At the tip of each telescopic arm, a finger swings behind a tote and pulls it. This part carries the finger. Origin: on the finger's axis, at its front face; x to the rear, y outboard, z up.

- Finger: 8 mm thick (x 0 to 8), swings 90 degrees. Its heels, 11.5 mm from the axis, must meet a stop at each end.
- Spindle: 10 mm, in two bushes of 12 mm outside diameter, 8 mm long.
- Worst pull: 367 N forward on one finger, 68 mm inboard. None of it may reach the motor.
- Motor behind: 22 mm diameter, two M2 screws 18 mm apart, put in from the front.
- Angle sensor in front: M3 screws at y 13.5, z ±8.
- Arm plate: outer face y −13, front edge x 12; M4 screws at x 17.5, z ±18.5.
- Outboard room: to y 25.
- 1,000 a year, left and right alike.

The pull must end in the arm, so the finger sits between two cheeks with a bush in each. The forward thrust goes into the front cheek. The twist, 367 N × 68 mm = 25 N·m, becomes 1.4 kN on each bush, as they stand 17 mm apart. The motor behind only turns the spindle.

This is a compact solid with bores that must line up, so it is milled from 6061-T6 in three set-ups, and both cheeks are reamed in line at 12 mm. The slot is 8.7 mm wide for the 8 mm finger. Its floor, 11.5 mm from the axis, is the stop for both heels.

The rear cheek is 16 mm long. It reaches back over the arm plate, where a 5 mm flange takes the two M4 screws. Under the worst pull each holds about 1.4 kN. The M2 screws drop down 4.2 mm bores from the front and clamp the last 8 mm.

The part in CadQuery (millimetres):

```python
"""Finger clevis. A bush in each cheek carries the spindle, so that the tote's pull never reaches the gearhead."""

import cadquery as cq

SIDES = (1, -1)  # the two signs of a mirrored pair
CLEAR = {2: 2.4, 3: 3.4, 4: 4.5, 5: 5.5, 6: 6.6, 8: 9, 10: 11, 12: 13.5}  # ISO 273 medium
THREAD_PITCH = {2: 0.4, 3: 0.5, 4: 0.7, 5: 0.8, 6: 1, 8: 1.25, 10: 1.5, 12: 1.75}
TAP_DRILL = {3: 2.5, 4: 3.3, 5: 4.2, 6: 5, 8: 6.8, 10: 8.5, 12: 10.2}
SEAT = 1  # depth of the milled seats of the guides between the arm's plates
SHEET = 6
MINI_H = 13
WALL_Y = 268
GAP = MINI_H - 2 * SEAT
ARM_YS = [WALL_Y - k * (SHEET + GAP) for k in range(4)]  # inner faces of the telescopic arm's four plates, from the robot's middle; the last one carries this part
FINGER_X = -350
FINGER_Y = 236
FINGER_Z = 275
FINGER_T = 8
FINGER_MOTOR_SCREW = 9
FINGER_BUSH = (12, 8)
CLEVIS_SPAN, CLEVIS_SLOT, CLEVIS_FLOOR, CLEVIS_BACK, CLEVIS_EAR = (FINGER_X - 8.5, FINGER_X + 24.5), (-0.2, FINGER_T + 0.5), 11.5, 18, 5


def block(x0, x1, y0, y1, z0, z1):
    return cq.Workplane("XY").box(x1 - x0, y1 - y0, z1 - z0, centered=False).translate((x0, y0, z0))


def tap(m, depth):
    """Blind thread, drilled three pitches deeper, with the drill's point."""
    core, end = TAP_DRILL[m] / 2, depth + 3 * THREAD_PITCH[m]
    section = [(0, 0), (m / 2, 0), (m / 2, -depth), (core, -depth), (core, -end), (0, -end - 0.6 * core)]
    return cq.Workplane("XZ").polyline(section).close().revolve(360, (0, 0, 0), (0, 1, 0)).val()


CLEVIS_SCREWS = [(CLEVIS_SPAN[1] - 7, FINGER_Z + s * 18.5) for s in SIDES]
ANGLE_SENSOR_SCREWS = [(13.5, s * 8) for s in SIDES]

front, back = (x - FINGER_X for x in CLEVIS_SPAN)
seat = ARM_YS[3] + SHEET - FINGER_Y
CLEVIS_FACE = cq.Plane(origin=(front, 0, 0), xDir=(0, 1, 0), normal=(-1, 0, 0))
ear_face = cq.Plane(origin=(0, seat + CLEVIS_EAR, 0), xDir=(1, 0, 0), normal=(0, 1, 0))
screws = [(0, s * FINGER_MOTOR_SCREW) for s in SIDES]
thread = tap(3, 5)

clevis = (
    block(front, back, seat, CLEVIS_BACK, -14, 14)
    .union(block(front, back, seat, seat + CLEVIS_EAR, -23.5, 23.5))
    .cut(block(*CLEVIS_SLOT, seat, CLEVIS_FLOOR, -24, 24))
)
clevis = (
    cq.Workplane(CLEVIS_FACE)
    .add(clevis)
    .pushPoints([(0, 0)])
    .hole(FINGER_BUSH[0], back - front)
    .pushPoints(screws)
    .hole(4.2, back - front - 8)
    .pushPoints(screws)
    .hole(CLEAR[2], back - front)
    .pushPoints(ANGLE_SENSOR_SCREWS)
    .cutEach(lambda loc: thread.moved(loc), True)
)
clevis = (
    cq.Workplane(ear_face)
    .add(clevis)
    .pushPoints([(x - FINGER_X, FINGER_Z - z) for x, z in CLEVIS_SCREWS])
    .hole(CLEAR[4], CLEVIS_EAR)
)

result = clevis
```
